- Plain bearing for a joint that lets the two halves of a field robot twist by 10° each way, slowly and all day.
- One sits at each end of a housing with a 70 mm bore, 98 mm long. Twenty a year.
- The steel journal measures 59.86 mm. Running play should be about 0.1 mm.
- Shoulders on the journal face both ends of the housing, 106.4 mm apart; end play 0.4 mm.
- Grease enters the housing 44 mm from its nearer end and must reach both bearings.
- Radial load up to 14 kN; axial load 3 kN either way.
- Dust and water outside, and long gaps between greasings.

Slow rocking under high load suits greased bronze better than rolling bearings, whose balls would dent one spot. Phosphor bronze tube is turned, with seat and bore cut in one chucking so that they run true.

The body is 70.09 mm across, a 0.09 mm press fit, with a tapered lead at its inner end. The bore is cut to 60 mm. That gives 0.14 mm over the journal, and pressing should close it to about 0.09.

A 4 mm flange, 82 mm across, takes the axial load. Two flanges and the housing make 106 mm, which leaves the 0.4 mm of end play. The flange sees 3000 / 2230 = 1.3 MPa.

The body reaches 35 mm into the housing, so a 28 mm grease space stays open between the pair. With 38 mm of bore in contact, 14 kN gives 6 MPa.

CAD program (build123d, mm):

```python
"""Twist bush."""

from build123d import *

BUSH_FLANGE, BUSH_BORE = 4, 60
BUSH_PROFILE = [(40.5, -BUSH_FLANGE), (41, -3.5), (41, 0), (35.045, 0), (35.045, 33.5), (34.5, 35)]  # 0.09 tight in the housing


def outline(plane, points, radius=0):
    """A polygon with rounded corners; a third number is that corner's own radius."""
    clockwise = sum(a[0] * b[1] - b[0] * a[1] for a, b in zip(points, points[1:] + points[:1])) < 0
    with BuildSketch(plane) as sketch:
        Polygon(*[p[:2] for p in (points[::-1] if clockwise else points)], align=None)
        for p in points:
            if r := (p[2] if len(p) > 2 else radius):
                fillet(sketch.vertices().sort_by_distance((p[0], p[1], 0))[0], r)
    return sketch.sketch


def turned(profile, bore=0):
    """Revolves a profile of (radius, z) about z; bore is a diameter, or a profile too."""
    inside = bore if isinstance(bore, list) else [(bore / 2, profile[0][1]), (bore / 2, profile[-1][1])]
    revolve(outline(Plane.XZ, profile + inside[::-1]), Axis.Z)


def eased(bore, z0, z1, chamfer=0.5):
    """A bore's profile with a lead-in at each end."""
    return [(bore / 2 + chamfer, z0), (bore / 2, z0 + chamfer), (bore / 2, z1 - chamfer), (bore / 2 + chamfer, z1)]


with BuildPart() as bush:
    turned(BUSH_PROFILE, eased(BUSH_BORE, -BUSH_FLANGE, BUSH_PROFILE[-1][1]))

result = bush.part
```
